Design the sprung foot that stops a small two-wheeled robot from tipping backward. Heights are above the floor with the foot at rest, in mm.

- It hangs 1 above the floor and gives way upward by 6.5, where it must stop against the base plate. The plate's underside is at 12.5, with a 13.9 hole.
- A fixed guide has a 10.3 bore from 12.7 to 31, then a roof from 31 to 33 with a 5.3 hole.
- A coil spring, 5.8 inside and 6.6 outside, stands between that roof and the foot, from 17 to 31. It pushes with 0.5 N at rest and 1.1 N at full travel.
- When the robot reverses onto a 3 mm edge, the foot must ride up.
- Nothing may rise above 44 at full travel.
- It must come out for cleaning. 300 a year.

The foot slides on floors and in its guide, so I turn it from acetal. Every feature is round.

Its head starts with a 4 mm sole and widens at 35° to 16 mm. The cone is 4.2 mm high, so a 3 mm edge meets a slope. With friction of 0.3 on the slope, about 1.4 N of push lifts it against the full 1.1 N of spring; at 45° it would take 2 N. Friction in the guide adds to both. The head's top is 5 mm above the sole. It meets the plate after 6.5 mm and overlaps the hole by 1 mm all round.

A 10 mm body runs in the bore and a 5 mm stem in the roof, each with 0.3 mm of play. Guided at both ends, the foot can't tilt far. The step between them carries the spring.

A groove, 4 mm across, takes a DIN 6799 clip above the roof. It holds the foot 1 mm off the floor and pulls off for cleaning. Pushed in, the stem ends at 42 mm.

CAD program (FreeCAD, mm):

```python
"""Skid. Drawn on its sole. The cone lifts it onto an edge when the robot backs up."""

import math
import FreeCAD as App
import Part
from FreeCAD import Vector

CLEARANCE = 12.5  # under the base plate
SKID_GAP = 1
SKID_TRAVEL = 6.5
SKID_D, SKID_SOLE, SKID_SLOPE, SKID_BODY, SKID_BODY_L, SKID_STEM = 16, 4, 35, 10, 16, 5
SKID_FOOT = CLEARANCE - SKID_GAP - SKID_TRAVEL
SPRING_L = 14
GUIDE_ROOF = 2
CLIP_GROOVE = 4
CLIP_SLOT = 0.75
STEM_END = 2.5
SPRING_Z = SKID_GAP + SKID_BODY_L
GUIDE_TOP = SPRING_Z + SPRING_L + GUIDE_ROOF


def tan(degrees):
    return math.tan(math.radians(degrees))


def rod(d, z0, z1):
    """A round feature along z, d across, from z0 up to z1."""
    return Part.makeCylinder(d / 2, z1 - z0, Vector(0, 0, z0))


def chamfer_top(shape, z, size):
    """Chamfer the edge that lies at height z."""
    return shape.makeChamfer(size, [e for e in shape.Edges if abs(e.CenterOfMass.z - z) < 1e-3])


clip = GUIDE_TOP - SKID_GAP
cone_h = (SKID_D - SKID_SOLE) / 2 * tan(SKID_SLOPE)

sole = Part.makeCone(SKID_SOLE / 2, SKID_D / 2, cone_h)
foot = rod(SKID_D, cone_h, SKID_FOOT)
body = chamfer_top(rod(SKID_BODY, SKID_FOOT, SKID_BODY_L), SKID_BODY_L, 0.3)
stem = chamfer_top(rod(SKID_STEM, SKID_BODY_L, clip + STEM_END), clip + STEM_END, 0.5)
groove = rod(2 * SKID_STEM, clip, clip + CLIP_SLOT).cut(rod(CLIP_GROOVE, clip, clip + CLIP_SLOT))

skid = sole.multiFuse([foot, body, stem.cut(groove)]).removeSplitter()

result = skid
Part.show(result)
```
